The thin plastic dome of a survey drone is held down by catches at only two opposite points, and this part keeps its rim round and pressed on its seal between them. About the dome's axis, the dome's edge is 298 mm across with a 1 mm wall and stands on the part; a foam seal from 287 to 295 mm across pushes up from below with 18 N in all; and four printed locating pins of 13.4 mm pass through at 134.5 mm radius, 16 degrees either side of each catch. The part lifts off with the dome, over a battery that reaches 112 mm radius at its corners, the rim sees drizzle, and 100 are needed a year.

The rim has to resist going oval, which is bending in its own plane. A flat ring does that with little mass: 11 mm wide and 0.8 mm thick, it has 0.8 x 11³ / 12 = 89 mm⁴ in that direction. It is laser-cut from 6061 sheet and anodised against the weather.

The outside matches the dome at 298 mm and the inside is 276 mm, so the ring covers the whole width of the seal. Four round lugs of 11 mm radius surround the pins and run into the ring with 5 mm fillets. They reach in to 123.5 mm radius, which leaves the battery's corners at least 11.5 mm.

The pin holes are 13.8 mm. The 0.2 mm all round takes up scatter between the cut ring and the printed pins, and is filled with adhesive.

The part in CadQuery (millimetres):

```python
"""Dome ring."""

import math
import cadquery as cq

DOME_R = 149
RING_R, RING_T, RING_LUG, RING_PLAY = 138, 0.8, 11, 0.2  # the ring that keeps the dome's rim round, and the bond line round each printed pin
GUIDE_AT = 134.5
GUIDE_TURN = 16
GUIDE_D = 13.4


def polar(r, angle):
    return r * math.cos(math.radians(angle)), r * math.sin(math.radians(angle))


def ring_of(r, turns):
    return [polar(r, turn) for turn in turns]


GUIDES = ring_of(GUIDE_AT, (-GUIDE_TURN, GUIDE_TURN, 180 - GUIDE_TURN, 180 + GUIDE_TURN))


def plate(outline, holes, thickness):
    """A flat piece with holes by diameter."""
    piece = outline
    for d, places in holes.items():
        piece = piece.cut(cq.Workplane("XY").pushPoints(places).circle(d / 2).extrude(thickness))
    return piece


lugs = cq.Workplane("XY").pushPoints(GUIDES).circle(RING_LUG).extrude(RING_T)
outline = (
    cq.Workplane("XY")
    .circle(DOME_R)
    .circle(RING_R)
    .extrude(RING_T)
    .union(lugs)
    .edges("|Z")
    .filter(lambda e: abs(math.hypot(e.Center().x, e.Center().y) - RING_R) < 0.01 and abs(e.Center().y) > 1)
    .fillet(5)
)

result = plate(outline, {GUIDE_D + 2 * RING_PLAY: GUIDES}, RING_T)
```
